Inside a sealed robot joint, a thin steel tube, 8 mm outside, runs along the axis; it carries cables and, at its far end, the magnet that reports the joint's angle. It must be held centred and turn with the reducer's toothed ring. A plain bush in the reducer's hollow input shaft, about halfway along the tube, centres it. That ring is 70 mm in diameter, in a 70 mm bore, with sixteen M3 screws on a 62 mm circle, the first at 11.25°. Their heads bear on our part with up to 2.1 kN each. A cable plug over the tube's end needs two M2.5 threads, 7.7 mm to one side of the centre and 3.2 mm either way across. The number needed is 600 a year.

Any slip between tube and ring shows up as a false joint angle, so I clamp this plate under the ring's own sixteen screws. No extra fasteners are needed, and the 3.5 mm holes let it settle where the bush centres the tube, before they are tightened.

The screws also set the material. An M3 head on a 3.5 mm hole bears on only 14 mm², so 2.1 kN presses with about 150 MPa. 7075-T6 takes that without creeping away from the preload.

The plate is 3 mm thick, which gives the M2.5 threads more than six turns. Its diameter is 69.6 mm, so it drops into the 70 mm bore. The centre hole is reamed to 8.1 mm, and the tube is bonded there.

Four 14 mm holes between centre and screws take out about 5 g. The flat outline is laser-cut; the small holes are drilled.

CAD program (OpenSCAD, mm):

```openscad
// Small tube plate.

$fn = 192;

spline = 70;
spline_circle = 62;
spline_bolt = 3;
trunk_plug_holes = [[-7.7, -3.2], [-7.7, 3.2]];
tube_plate_z = [51, 54];
eps = 0.01;

function polar(radius, angle) = radius * [cos(angle), sin(angle)];

function circle_of(count, diameter, first = 0) =
    [for (k = [0 : count - 1]) polar(diameter / 2, first + 360 * k / count)];

module boss(diameter, z0, z1) {
    translate([0, 0, z0])
        cylinder(d = diameter, h = z1 - z0);
}

module hole(diameter, z0, z1, at = [[0, 0]]) {
    for (p = at)
        translate(p)
            boss(diameter, z0 - eps, z1 + eps);
}

module plate() {
    z0 = tube_plate_z[0];
    z1 = tube_plate_z[1];

    difference() {
        boss(spline - 0.4, z0, z1);
        hole(8.1, z0, z1);
        hole(2.5, z0, z1, trunk_plug_holes);
        hole(spline_bolt + 0.5, z0, z1, circle_of(16, spline_circle, 180 / 16));
        hole(spline / 5, z0, z1, circle_of(4, spline / 2 + 3, 45));
    }
}

plate();
```
